Four M2 × 6 screws hold a drone's motor on a nylon floor 2.5 mm thick. Their heads, 3.8 wide and 2 high, would sink into the nylon under vibration. This part goes between heads and floor.

Datum: the motor's axis on the floor's underside, in mm.
- Screws on a 16 circle, at 45° to the x axis. The floor's holes are 2.4 wide, and its centre is open to 11.
- The motor's shaft comes through with a spinning clip 6 wide.
- Two posts, 4.8 in diameter, stand down from the floor at (0, ±8.8).
- Cooling slots in the floor start at radius 10.8 and must stay open.
- The next part lies 3.5 below the floor.
- At least 2 mm of screw must reach the motor's threads, which begin at the floor's top.
- Loads: 6.7 N of lift and 0.11 N·m of torque, outdoors.
- Quantity: 600 a year.

Under its head each screw bears on about 7 mm² of nylon. A cross-shaped plate raises that to about 20 mm², with one 5 mm wide arm under each screw.

The posts and slots set the outline. A full disc would hit the posts, and longer arms would cover the slots. The middle ring is therefore 12.2 mm across, 0.3 mm clear of the posts, and the arms end at radius 10.5, just short of the slots. The 7.4 mm centre hole leaves 0.7 mm round the spinning clip.

Thickness is squeezed from both sides. At 1 mm, the heads keep 0.5 mm from the part below, and 2.5 mm of screw reaches the threads. Steel is stiff enough to spread the load at that thickness, where aluminium would bend about three times as far. Stainless needs no coating outdoors.

A flat outline with five holes is laser cut from sheet, without tooling, then deburred and passivated.

CAD program (CadQuery, mm):

```python
"""Motor plate. The screw heads bear on its lower face, z = 0; its upper face, z = 1, lies against the floor's underside, the brief's datum."""

import cadquery as cq

MOTOR_PLATE_T, MOTOR_PLATE_ARM, MOTOR_PLATE_RING = 1, 5, (7.4, 12.2)  # spreads the motor screws' load on the nylon
BASE_PCD = 16

plate = cq.Workplane("XY").circle(MOTOR_PLATE_RING[1] / 2).extrude(MOTOR_PLATE_T)
for angle in (45, 135):
    arm = (
        cq.Workplane("XY")
        .slot2D(BASE_PCD + MOTOR_PLATE_ARM, MOTOR_PLATE_ARM, angle)
        .extrude(MOTOR_PLATE_T)
    )
    plate = plate.union(arm)

holes = (
    cq.Workplane("XY")
    .polarArray(BASE_PCD / 2, 45, 360, 4)
    .circle(2.2 / 2)
    .extrude(MOTOR_PLATE_T)
)
bore = cq.Workplane("XY").circle(MOTOR_PLATE_RING[0] / 2).extrude(MOTOR_PLATE_T)

result = plate.cut(bore).cut(holes)
```
